Four push buttons on a robot's connector plate each release the brake of one axis. Pressed by accident, one lets an arm sink. Design a guard that stops a knee, a cable plug or a leaning hand, but lets a fingertip in.

Datum is the middle of the row, on the face of the 3 mm steel plate. The buttons stand at -36, -12, 12 and 36 mm. Each rises 7 mm, with a 9 mm cap above a nut 14 mm across flats and 3 mm high. The plate has two M4 threads, 20 mm above and below the middle.

Other fittings leave a free area of 126 x 65 mm round the middle. The guard may be knocked by tools and plugs. We build 600 robots a year, one guard each.

A knee or a leaning hand is wider than a finger, so the buttons are sunk. A solid block does this without bends or welds: 12 mm plate of S235, laser cut, with its holes drilled. The buttons rise 7 mm and so lie 5 mm below its face.

The four holes are 18 mm. The nuts measure 16.2 mm over their corners and fit inside, and a fingertip still reaches the cap. At 24 mm pitch 6 mm of steel remains between holes, enough to take a knock.

The holes alone do not stop every cable plug. The tool cable's M12 plug, which belongs in this same connector plate, is about 15 mm wide: it enters an 18 mm hole with 3 mm to spare and can press the button. A hole narrowed above the nut would have to be under 12 mm, for the plug's thread, and would keep a fingertip off the cap too. So a lid hangs over the four holes, and no guard is fitted without it.

The lid is a piece of its own, asked of its designer: 2 mm steel, 26 mm high and centred on the row, with its lower edge turned out 6 mm for a fingertip to lift. Its ends are bent back over the block's ends, 113 mm apart inside, and turn with 4 mm holes on two 3 x 16 mm spring pins. Round the pins they have a radius of 5 mm, which clears the connector plate. The pins are driven 11 mm into the block's ends, 20 mm above the middle and halfway through the thickness. The lid clears both screw heads. It opens about 99 degrees, until its upper edge meets the block, and falls shut from there. Over the pins the guard measures 120 mm, within the 126 mm that are free.

The outline is 110 x 56 mm with 6 mm corner radii, inside the free area on all sides. Two 4.5 mm holes, 20 mm above and below the middle, take M4 screws into the plate's threads. They lie between the two inner button holes, clear of both.

The model, in build123d:

```python
"""Button guard."""

import math
from collections import namedtuple
from build123d import *

STOCK = 3
BUTTON_X = (-36, -12, 12, 36)
PITCH = {3: 0.5, 4: 0.7, 5: 0.8, 6: 1, 8: 1.25, 10: 1.5, 12: 1.75, 16: 2, 20: 2.5, 24: 3}
CLEAR = {3: 3.4, 4: 4.5, 5: 5.5, 6: 6.6, 8: 9, 10: 11, 12: 13.5, 16: 17.5, 20: 22, 24: 26}


def up(z, x=0, y=0):
    """A place on a face that looks up; left and right do likewise."""
    return Pos(x, y, z)


def left(y, x=0, z=0):
    return Pos(x, y, z) * Rot(-90, 0, 0)


def right(y, x=0, z=0):
    return Pos(x, y, z) * Rot(90, 0, 0)


def grid(xs, ys):
    return [Pos(x, y, 0) for x in xs for y in ys]


def on(*levels):
    """Every place of each level, set on every place of the level before."""
    places = [Location()]
    for level in levels:
        places = [a * b for a in places for b in (level if isinstance(level, list) else [level])]
    return places


def corners(x0, x1, y0, y1, r):
    return [(x0 + r, y0 + r, r), (x1 - r, y0 + r, r), (x1 - r, y1 - r, r), (x0 + r, y1 - r, r)]


def outline(discs):
    """The face inside a belt that runs anticlockwise round circles (x, y, r); a negative r makes a hollow."""
    if len(discs) == 1:
        x, y, r = discs[0]
        return Face(Wire.make_circle(r, Plane((x, y, 0))))
    spans = []
    for (x0, y0, r0), (x1, y1, r1) in zip(discs, discs[1:] + discs[:1]):
        turn = math.atan2(y1 - y0, x1 - x0) - math.acos((r0 - r1) / math.hypot(x1 - x0, y1 - y0))
        out = Vector(math.cos(turn), math.sin(turn))
        spans.append((Vector(x0, y0) + out * r0, Vector(x1, y1) + out * r1))
    edges = []
    for (a, b), (c, _) in zip(spans, spans[1:] + spans[:1]):
        edges += [Edge.make_line(a, b), Edge.make_tangent_arc(b, b - a, c)]
    return Face(Wire(edges))


Facing = namedtuple("Facing", "places d inner", defaults=[0])
Pad = namedtuple("Pad", "places length width")
Seat = namedtuple("Seat", "places d depth rough start sealed", defaults=[0, False])
Drilled = namedtuple("Drilled", "places d depth kind", defaults=["drill"])  # drill, start (before milling), ream, mill ream, flat, or sink (flat, on the gantry)
Tapped = namedtuple("Tapped", "places d depth pitch", defaults=[None])
Undercut = namedtuple("Undercut", "places d depth width")  # a groove in a seat; depth: of its lower side
LEAD_IN, SEAL_LEAD, SEAL_SLOPE = 0.8, 3.5, math.tan(math.radians(20))  # the long one for O-rings, ISO 3601-2


def pilot_drill(hole):
    """Diameter and depth of the hole that is drilled before tapping or reaming."""
    if isinstance(hole, Drilled):
        return round(hole.d) - (0.5 if hole.d > 13 else 0.2), hole.depth + (0.6 if hole.kind == "mill ream" else 0.04)
    pitch = hole.pitch or PITCH[hole.d]
    return {8: 6.8, 12: 10.2}.get(hole.d, hole.d - pitch), hole.depth + 2 * pitch


def spun(points):
    return Solid.revolve(Face(Wire.make_polygon([(r, 0, z) for r, z in points])), 360, Axis.Z)


def rod(d, z0, z1, bore=0):
    return spun([(bore / 2, z0), (d / 2, z0), (d / 2, z1), (bore / 2, z1)])


def cutter(cut):
    if isinstance(cut, Pad):
        return Solid.make_box(cut.length, cut.width, STOCK + 1, Plane((-cut.length / 2, -cut.width / 2, 0)))
    r = cut.d / 2
    if isinstance(cut, Facing):
        return rod(cut.d, 0, STOCK + 1)
    if isinstance(cut, Undercut):
        return rod(cut.d, -cut.depth, cut.width - cut.depth)
    if isinstance(cut, Seat):
        mouth, (lead, slope) = -cut.start, (SEAL_LEAD, SEAL_SLOPE) if cut.sealed else (LEAD_IN, 1)
        return spun([(0, mouth + 0.2), (r + (lead + 0.2) * slope, mouth + 0.2), (r, mouth - lead), (r, -cut.depth), (0, -cut.depth)])
    if isinstance(cut, Tapped) or "ream" in cut.kind:
        d, depth = pilot_drill(cut)
        return spun([(0, 1), (r, 1), (r, -cut.depth), (d / 2, -cut.depth), (d / 2, -depth), (0, -depth - 0.3 * d)])
    return spun([(0, 1), (r, 1), (r, -cut.depth), (0, -cut.depth - (cut.kind not in ("flat", "sink")) * 0.6 * r)])


def machine(cuts):
    """Takes the listed features from the part that is being built."""
    if cuts:
        add([place * cutter(cut) for cut in cuts for place in on(cut.places)], mode=Mode.SUBTRACT, clean=False)


Sheet = namedtuple("Sheet", "t legs bends radius", defaults=[(), 0])


def blank(discs, *holes):
    """A flat outline with round holes, given as (places, diameter)."""
    with BuildSketch() as sketch:
        add(outline(discs) if len(discs[0]) == 3 else Face(Wire.make_polygon(discs)))
        for places, d in holes:
            with Locations(*on(places)):
                Circle(d / 2, mode=Mode.SUBTRACT)
    return sketch.face()


def leg_places(sheet):
    places = [Location()]
    for (length, _), (angle, _, _) in zip(sheet.legs, sheet.bends):
        centre = sheet.t + sheet.radius if angle > 0 else -sheet.radius
        places.append(places[-1] * Pos(length, 0, centre) * Rot(0, -angle, 0) * Pos(0, 0, -centre))
    return places


BUTTONS = grid(BUTTON_X, [0])
BUTTON_GUARD_HOLES = grid([0], (-20, 20))
LID_PINS = [Pos(s * 55, 20, 6) * Rot(0, s * 90, 0) for s in (1, -1)]  # in the ends, for the spring pins that carry the lid
BUTTON_GUARD = Sheet(12, [(0, blank(corners(-55, 55, -28, 28, 6)))])  # the buttons lie 5 below its face
BUTTON_GUARD_CUTS = [Drilled(on(up(BUTTON_GUARD.t), holes), d, BUTTON_GUARD.t + 1) for holes, d in ((BUTTONS, 18), (BUTTON_GUARD_HOLES, CLEAR[4]))] + [Drilled(LID_PINS, 3, 12)]
sheet = BUTTON_GUARD
cuts = BUTTON_GUARD_CUTS

with BuildPart() as part:
    for place, (_, face) in zip(leg_places(sheet), sheet.legs):
        extrude(place * face, sheet.t, dir=place.z_axis.direction)
    for place, (length, _), (angle, y0, y1) in zip(leg_places(sheet), sheet.legs, sheet.bends):
        end = Face(Wire.make_polygon([(length, y0, 0), (length, y1, 0), (length, y1, sheet.t), (length, y0, sheet.t)]))
        hinge = right(0, length, sheet.t + sheet.radius) if angle > 0 else left(0, length, -sheet.radius)
        revolve(place * end, (place * hinge).z_axis, abs(angle))
    machine(cuts)

result = part.part
```
